- Covers the left side of a manipulator's upper arm and takes some of its weight in water, to 300 m.
- Datum: the shoulder pivot, on the side plate's outer face; x runs to the elbow, y across the arm.
- The arm's edges, which it should meet flush, lie at y = −73.5 and +61.5.
- Four pivot flanges stand on the plate at (0, 0), (84.5, 22), (186, −37) and (270, 0). Each is 38 mm across, and 7 mm high with its screw heads.
- The plate has M5 threads at (42, 8), (208, 16) and (226, −40).
- It brushes against rocks and cables, so nothing may catch.
- Lift at least 0.3 kg. Must come off to reach the pivots.
- One per vehicle, four vehicles a year.

Nothing may catch, so the float is one smooth slab over all four pivots. I mill it from black rigid closed-cell foam: pockets from the back first, then the outline and the rounded edge from the front.

It is 15 mm thick, 322 mm long and 135 mm wide, flush with the arm's edges. The corners have large radii, and an 8 mm radius runs round the outer face. Pockets 40 mm across and 7.5 mm deep clear the pivot flanges and their screws, and leave 7.5 mm of foam above them.

Three screws hold it. Each has a 16 mm counterbore, 5 mm deep, with room for a large washer that spreads the force on soft foam; the head stays below the surface. Three screws off, and every pivot on this side is open.

The volume is about 0.56 litre. At 665 g per litre it lifts 0.37 kg.

The part in OpenSCAD (millimetres):

```openscad
// Left arm float.

$fn = 128;

UPPER_ARM = 270;
SHOULDER_TRUNNION = [186, 37];
ELBOW_TRUNNION = [84.5, -22];
// edges of the side plates; ends and corners of the floats
ARM_FRONT = -57.5;
ARM_BACK = 69.5;
ARM_FOOT = -28;
ARM_HEAD = 294;
ARM_CORNER = 24;
ARM_CROWN = 32;
ARM_WEB_T = 4;
PIVOT_FLANGE_R = 19;
FLOAT_SCREWS = [[42, -8], [208, -16], [226, 40]];
FLOAT_T = 15;
FLOAT_EDGE = 8;
FLOAT_SEAT = 10;
FLOAT_POCKET = 7.5;
CLEAR_5 = 5.5;  // clearance hole for M5
eps = 0.01;

ARM_PIVOTS = [SHOULDER_TRUNNION, ELBOW_TRUNNION, [0, 0], [UPPER_ARM, 0]];

// A disc as thick as the float, with its top edge rounded.
module float_corner(x, y, r) {
    translate([x, y, 0])
        rotate_extrude()
            polygon(concat(
                [[0, 0], [r, 0]],
                [for (a = [0 : 3.75 : 90])
                    [r - FLOAT_EDGE + FLOAT_EDGE * cos(a), FLOAT_T - FLOAT_EDGE + FLOAT_EDGE * sin(a)]],
                [[0, FLOAT_T]]
            ));
}

// Covers the side of the upper arm, flush with its webs; z = 0 lies on the plate.
module right_arm_float() {
    r = ARM_CORNER;
    front = ARM_FRONT - ARM_WEB_T;
    back = ARM_BACK + ARM_WEB_T;

    difference() {
        hull() {
            float_corner(ARM_FOOT + r, front + r, r);
            float_corner(ARM_HEAD - r, front + r, r);
            float_corner(ARM_HEAD - ARM_CROWN, back - ARM_CROWN, ARM_CROWN);
            float_corner(ARM_FOOT + 3 * r, back - 2 * r, 2 * r);
            float_corner(0, 0, r);
        }
        for (p = ARM_PIVOTS)
            translate([p[0], p[1], -eps])
                cylinder(r = PIVOT_FLANGE_R + 1, h = FLOAT_POCKET + eps);
        for (p = FLOAT_SCREWS)
            translate([p[0], p[1], 0]) {
                translate([0, 0, -eps])
                    cylinder(d = CLEAR_5, h = FLOAT_T + 2 * eps);
                translate([0, 0, FLOAT_SEAT])
                    cylinder(r = 8, h = FLOAT_T - FLOAT_SEAT + eps);
            }
    }
}

mirror([0, 1, 0])
    right_arm_float();
```
